This plate closes the front of a 500 A battery fuse and lets the user see whether the neck inside has melted.

Sizes from the plate's centre, x lengthwise:
- It lies on a frame 36.5 x 22.4 mm with R0.5 corners and finishes flush with it.
- Four eyelets at (±10.8, ±7.3), shank 2.5 mm, head 3.4 mm, clamp it down. Their length leaves it up to 2.5 mm of thickness.
- A clear mica oblong, 23 x 12 x 0.5 mm, lies centred on the frame, under the plate. It is brittle: the eyelets must not squeeze it, and it may span an opening no wider than 8 mm.
- The neck to be seen is 13 mm long and 2.8 mm wide, along x.

An arc inside may push the mica outward at about 10 bar. The copper nearby reaches 145 °C. Make 100,000 a year, self-extinguishing.

The plate is GPO-3 glass laminate, 2 mm thick: self-extinguishing, and a thermoset that keeps its clamping at 145 °C.

The window is an oblong of 12 x 8 mm. It shows nearly the whole neck and stays at the width the mica can span.

Underneath is a seat of 23.4 x 12.4 mm, 0.7 mm deep. The mica takes 0.5 mm of that and sealant the other 0.2, so the clamping force goes into the frame and not the mica. Above the seat, 1.3 mm of laminate laps the mica by 2 mm at the sides and 5.5 mm at the ends, and holds it against the pressure.

The part-depth seat rules out plain punching. The plate is routed face down, so window and seat are cut in one set-up and stay in line. The eyelet holes are 2.7 mm, which leaves the 3.4 mm heads 0.35 mm to bear on all round when centred.

The part in OpenSCAD (millimetres):

```openscad
// Front cover.

$fn = 96;

BODY_L = 36.5;
BODY_W = 22.4;
BODY_R = 0.5;
COVER_T = 2;
WINDOW_L = 12;
WINDOW_W = 8;
CHAMBER_L = 20;  // length of the frame's opening, which the mica covers
CHAMBER_W = 9;
PLAY = 0.4;  // of the mica in its seat, filled with sealant
PANE_LAP = 1.5;  // of the mica on the frame, all round
PANE_L = CHAMBER_L + 2 * PANE_LAP;
PANE_W = CHAMBER_W + 2 * PANE_LAP;
PANE_T = 0.5;  // bears a finger's push and about 10 bar
BED = 0.2;  // of sealant in the seat, so that the eyelets never press on the mica
SEAT_L = PANE_L + PLAY;
SEAT_W = PANE_W + PLAY;
SEAT_DEPTH = PANE_T + BED;
EYELET_PITCH_X = 21.6;
EYELET_PITCH_Y = 14.6;
HOLE_D = 2.7;
EYELET_CENTRES = [for (p = [[-1, -1], [-1, 1], [1, 1], [1, -1]])
    [p[0] * EYELET_PITCH_X / 2, p[1] * EYELET_PITCH_Y / 2]];

eps = 0.01;

// The outline and the four holes that all laminate plates share.
module plate(thickness) {
    linear_extrude(height = thickness)
        difference() {
            offset(r = BODY_R)
                square([BODY_L - 2 * BODY_R, BODY_W - 2 * BODY_R], center = true);
            for (c = EYELET_CENTRES)
                translate(c)
                    circle(d = HOLE_D);
        }
}

module slot(length, width) {
    hull()
        for (side = [-1, 1])
            translate([side * (length - width) / 2, 0])
                circle(d = width);
}

difference() {
    plate(COVER_T);

    translate([0, 0, -eps])
        linear_extrude(height = COVER_T + 2 * eps)
            slot(WINDOW_L, WINDOW_W);

    // seat of the pane
    translate([0, 0, -eps])
        linear_extrude(height = SEAT_DEPTH + eps)
            slot(SEAT_L, SEAT_W);
}
```
